Needed: 100,000 a year of the first reduction gear in a small servo, turning at up to 5,700 rpm in grease and carrying 18 mN m in a stall. It runs on a fixed 1.5 mm pin that rises from a 3 mm boss; the boss's top is its lower thrust face and the height datum.

The motor's 9-tooth pinion (module 0.2, 20 degrees, shift 0.5) stands 5.3 mm away, between -1.35 and -0.25 mm, for a reduction of 4.9. The gear drives a 45-tooth wheel (module 0.2, shift -0.55, 9.18 mm over its tips) 5.7 mm away, between 1.4 and 2.2 mm, for 3.75 to 1. The deck round the boss lies at -1.3 mm, another gear on the same pin rides on this one's top end, at 2.5 mm, and fixed walls leave a 9.3 mm circle.

The wheel must mesh below the thrust face and the pinion above it, so the gear has to reach down round the boss. A recess 3.4 mm across and 1.1 mm deep does that.

The recess is deeper than the 0.7 mm wheel and wider than the pinion's 2.12 mm root, so on their own the two would not be joined. A 4.7 mm hub bridges them, with a 0.65 mm wall round the recess and 0.7 mm of steel over it. The hub ends 0.7 mm under the driven wheel, which passes over it.

The teeth are 44 and 12, for 4.89 and 3.75 to 1; the wheel is 9.0 mm over its tips. The pinion ends 2.5 mm above the thrust face and covers the driven wheel's full width. Only 0.3 mm remains between its roots and the 1.52 mm bore, so I use case-hardened 16MnCr5. Metal injection moulding forms recess, hub and both sets of teeth together; reaming sizes the bore.

The model, in FreeCAD:

```python
"""First gear. Its hub is hollow, and rides on the main pin's boss. z = 0 is the wheel's underside, 1.1 mm below the boss's top."""

import FreeCAD as App
import Part
from FreeCAD import Vector
from math import acos, asin, cos, degrees, hypot, pi, radians, sin, sqrt, tan

DRAFT = 0.5


class Gear:
    """Involute spur teeth; topping is taken off the outside diameter, thinning off each tooth for the backlash."""

    def __init__(self, module, teeth, shift, topping=0, angle=20, thinning=0.015):
        self.module = module
        self.teeth = teeth
        self.shift = shift
        self.topping = topping
        self.angle = angle
        self.thinning = thinning

    @property
    def pitch_d(self):
        return self.module * self.teeth

    @property
    def tip_d(self):
        return self.pitch_d + 2 * self.module * (1 + self.shift) - self.topping

    @property
    def root_d(self):
        return self.pitch_d - 2 * self.module * (1.25 - self.shift)


FIRST_WHEEL = Gear(0.2, 44, -0.5)
FIRST_PINION = Gear(0.2, 12, 0.55, 0.04)
ROOT_FILLET = 0.3
FIRST_T = 0.7
FIRST_H = 3.6
FIRST_HUB_D, FIRST_HUB_H, FIRST_RECESS_D, FIRST_RECESS_H = 4.7, 1.8, 3.4, 1.1
MAIN_PIN_D = 1.5
PIN_PLAY = 0.02
PIN_CHAMFER = 0.15


def polar(r, angle):
    return Vector(r * cos(radians(angle)), r * sin(radians(angle)), 0)


def half_tooth(gear, d):
    """Half the angle that a tooth takes at diameter d."""
    involute = lambda a: tan(a) - a
    alpha = radians(gear.angle)
    thickness = gear.module * (pi / 2 + 2 * gear.shift * tan(alpha)) - gear.thinning
    return degrees(thickness / gear.pitch_d + involute(alpha) - involute(acos(min(gear.pitch_d * cos(alpha) / d, 1))))


def toothed(gear):
    """The outline of a gear with rounded roots and a tooth on +x."""
    tip_d, step, r = gear.tip_d, 360 / gear.teeth, ROOT_FILLET * gear.module
    base_d, centre_d = gear.pitch_d * cos(radians(gear.angle)), gear.root_d + 2 * r
    at = lambda d, side: polar(d / 2, side * half_tooth(gear, d))
    if centre_d > hypot(base_d, 2 * r):  # the fillet meets the involute
        blend_d = hypot(base_d, sqrt(centre_d ** 2 - base_d ** 2) - 2 * r)
        root_angle = half_tooth(gear, centre_d) + degrees(2 * r / base_d)
    else:  # it meets the radial flank under the base circle
        blend_d = sqrt(centre_d ** 2 - 4 * r ** 2)
        root_angle = half_tooth(gear, base_d) + degrees(asin(2 * r / centre_d))
    foot_d = max(blend_d, base_d)
    tooth = []
    for side in (-1, 1):
        flank = Part.BSplineCurve()
        flank.interpolate([at(foot_d + (tip_d - foot_d) * (k / 5) ** 2, side) for k in range(6)])
        tooth.append(flank.toShape())
        if foot_d > blend_d:
            tooth.append(Part.LineSegment(at(blend_d, side), at(foot_d, side)).toShape())
        start, end = at(blend_d, side), polar(gear.root_d / 2, side * root_angle)
        centre = polar(centre_d / 2, side * root_angle)
        middle = centre + ((start + end) * 0.5 - centre).normalize() * r
        tooth.append(Part.Arc(start, middle, end).toShape())
    tooth.append(Part.Arc(at(tip_d, -1), polar(tip_d / 2, 0), at(tip_d, 1)).toShape())
    tooth.append(Part.Arc(*[polar(gear.root_d / 2, angle) for angle in (root_angle, step / 2, step - root_angle)]).toShape())
    edges = [edge.rotated(Vector(0, 0, 0), Vector(0, 0, 1), k * step) for k in range(gear.teeth) for edge in tooth]
    return Part.Face(Part.Wire(Part.sortEdges(edges)[0]))


def drafted(d, z0, z1):
    """A disc drawn from z0 to z1, narrowing by the mould's draft."""
    h = z1 - z0
    return Part.makeCone(d / 2, d / 2 - h * tan(radians(DRAFT)), h, Vector(0, 0, z0))


def bore(d, z0, z1):
    """A through hole with a lead-in at its lower end."""
    lead_in = Part.makeCone(d / 2 + PIN_CHAMFER, d / 2, PIN_CHAMFER, Vector(0, 0, z0))
    hole = Part.makeCylinder(d / 2, z1 - z0 - PIN_CHAMFER, Vector(0, 0, z0 + PIN_CHAMFER))
    return lead_in.fuse(hole)


wheel = toothed(FIRST_WHEEL).extrude(Vector(0, 0, FIRST_T))
hub = drafted(FIRST_HUB_D, FIRST_T, FIRST_HUB_H)
pinion = toothed(FIRST_PINION).extrude(Vector(0, 0, FIRST_H))

gear = wheel.fuse(hub).fuse(pinion).removeSplitter()
gear = gear.cut(drafted(FIRST_RECESS_D, 0, FIRST_RECESS_H))
gear = gear.cut(bore(MAIN_PIN_D + PIN_PLAY, FIRST_RECESS_H, FIRST_H))

result = gear.removeSplitter()
Part.show(result)
```
